A user sets the dose on a small ball valve with this hand lever, reads a flowmeter meanwhile, and shuts the valve after use. Datum: the end face of the valve's boss, outward positive.

- Stem: 7 mm diameter with two flats 5 mm apart, from -4.75 to +2 mm, all tapering 0.6° a side toward its end, where the flats are 4.86 mm apart. The flats lie across the flow when shut, as the lever should. A pilot hole in its end takes a 2.2 x 9.5 mm tapping screw, head 4.2 x 1.8 mm.
- Boss: 16.2 mm outside, 10.25 mm bore down to -4.5 mm. Below that is an O-ring that the lever must keep in.
- The boss's wall has a notch 4.5 mm deep and 140° wide, from 25° before the shut position to 115° after it, anticlockwise.
- Travel: 90°, stopped at both ends without the stop's torque passing through the stem.
- Turning torque: 0.16 N m, estimated; finger force 10 N at most.
- Fingers may push 25 N at the stops.
- 20,000 a year.

At 10 N the torque needs an arm of 16 mm. The lever is 31 mm long, so fingers at 27 mm need about 6 N.

It is PP, from a two-plate mould that parts at the blade's back. A 50° lug runs in the 140° notch and gives the 90° of travel. At 25 N it takes 25 × 31 / 6.6 = 117 N on 12 mm², or 10 MPa, and the stem takes the side load.

The socket is 4.94 mm across its flats at its mouth and tapers as the stem does, so it grips the stem without play, and the screw draws it home. The screw's head sits in a well in the hub. A 10 mm journal fills the boss's bore and closes the O-ring's gland at -4.5 mm. The hub stays 0.4 mm off the boss.

The blade thins from 9 mm at the stem's axis to 3.8 mm at the tip, measured at its back. A pocket on the valve side evens its walls.

CAD program (CadQuery, mm):

```python
"""Lever, shut: its blade points to -X. Z runs outward along the stem from the middle of the valve's ball; the boss's end face, the brief's datum, is at z = 18."""

import math

import cadquery as cq

DRAFT, PIN_DRAFT = 1.0, 0.6
PLAY = 0.25
BOSS_D = 16.2
BOSS_END = 18.0
DRIVE_D, DRIVE_AF, DRIVE_START, STEM_END, DRIVE_GRIP, JOURNAL_D = 7.0, 5.0, 13.5, 20.0, 0.06, 10.0
SCREW_D = 2.2
SCREW_HEAD_D = 4.2
SCREW_SEAT = 23.0
HUB_D, HUB_TIP_D, HUB_END, LEVER_L, BLADE_TIP = 12.5, 8.5, 30.0, 31.0, 26.5
BLADE_ROOT_T, BLADE_TIP_T = (9.0, 6.0), (3.8, 2.8)  # at its back and at its front
HUB_GAP = 0.4
HUB_BACK = BOSS_END + HUB_GAP
LUG_H = 4.5
LUG_ANGLE = 50.0


def revolved(points):
    """Revolves (radius, z) points about Z."""
    return cq.Workplane("XZ").polyline(points).close().revolve(360, (0, 0), (0, 1))


def sector(radius, angle):
    """A wedge about the stem, for the lug."""
    x, y = radius * math.cos(math.radians(angle / 2)), radius * math.sin(math.radians(angle / 2))
    return (
        cq.Workplane("XY", origin=(0, 0, HUB_BACK))
        .moveTo(0, 0)
        .lineTo(-x, y)
        .threePointArc((-radius, 0), (-x, -y))
        .close()
    )


def drive(play=0.0, grip=0.0):
    """The stem's end with its two flats."""
    r, y = (DRIVE_D + play) / 2, (DRIVE_AF - grip) / 2
    x = math.sqrt(r**2 - y**2)
    return (
        cq.Workplane("XY", origin=(0, 0, DRIVE_START))
        .moveTo(x, -y)
        .threePointArc((r, 0), (x, y))
        .lineTo(-x, y)
        .threePointArc((-r, 0), (-x, -y))
        .close()
    )


def blade_core():
    """The pocket that evens the blade's walls, open toward the valve"""
    return (
        cq.Workplane("XY", origin=(0, 0, HUB_BACK))
        .polyline([(-BOSS_D / 2 - 0.1, -1.5), (-BOSS_D / 2 - 0.1, 1.5), (-21, 0.7), (-21, -0.7)])
        .close()
        .extrude(BLADE_TIP - 1.5 - HUB_BACK, taper=DRAFT)
    )


def blade_section(back, front):
    """The blade's (y, z) corners for its thickness at the back and at the front."""
    return [(-back / 2, HUB_BACK), (back / 2, HUB_BACK), (front / 2, HUB_END), (-front / 2, HUB_END)]


# Blade: it thins toward its tip and its front, and is trimmed to its outline
outline = (
    cq.Workplane("XZ", origin=(0, HUB_D / 2, 0))
    .polyline([(0, HUB_BACK), (0, HUB_END - 0.3), (0.15 - LEVER_L, BLADE_TIP), (-LEVER_L, HUB_BACK)])
    .close()
    .extrude(HUB_D)
    .edges(cq.selectors.NearestToPointSelector((0.15 - LEVER_L, 0, BLADE_TIP)))
    .fillet(1.5)
)
lever = (
    cq.Workplane("YZ")
    .polyline(blade_section(*BLADE_ROOT_T))
    .close()
    .workplane(offset=-LEVER_L)
    .polyline(blade_section(*BLADE_TIP_T))
    .close()
    .loft(ruled=True)
    .intersect(outline)
    .cut(blade_core())
)
lever = lever.union(revolved([
    (0, DRIVE_START), (JOURNAL_D / 2 - 0.4, DRIVE_START), (JOURNAL_D / 2 - 0.05, DRIVE_START + 0.6), (JOURNAL_D / 2, HUB_BACK),
    (HUB_D / 2, HUB_BACK), (HUB_D / 2 - 0.3, HUB_BACK + 5), (HUB_TIP_D / 2, HUB_END - 0.8), (HUB_TIP_D / 2 - 0.8, HUB_END), (0, HUB_END),
]))

# Stop lug
lever = lever.union(sector(BOSS_D / 2, LUG_ANGLE).extrude(-LUG_H, taper=PIN_DRAFT))

# Socket, which grips the stem's flats without play and is drawn onto its end, and the screw's well
lever = lever.cut(drive(PLAY / 2, DRIVE_GRIP).extrude(STEM_END - DRIVE_START, taper=PIN_DRAFT))
hole, well = SCREW_D / 2 + 0.15, SCREW_HEAD_D / 2 + PLAY
lever = lever.cut(revolved([
    (0, STEM_END), (hole, STEM_END), (hole, SCREW_SEAT), (well, SCREW_SEAT), (well + 0.1, HUB_END), (0, HUB_END),
]))

result = lever
```
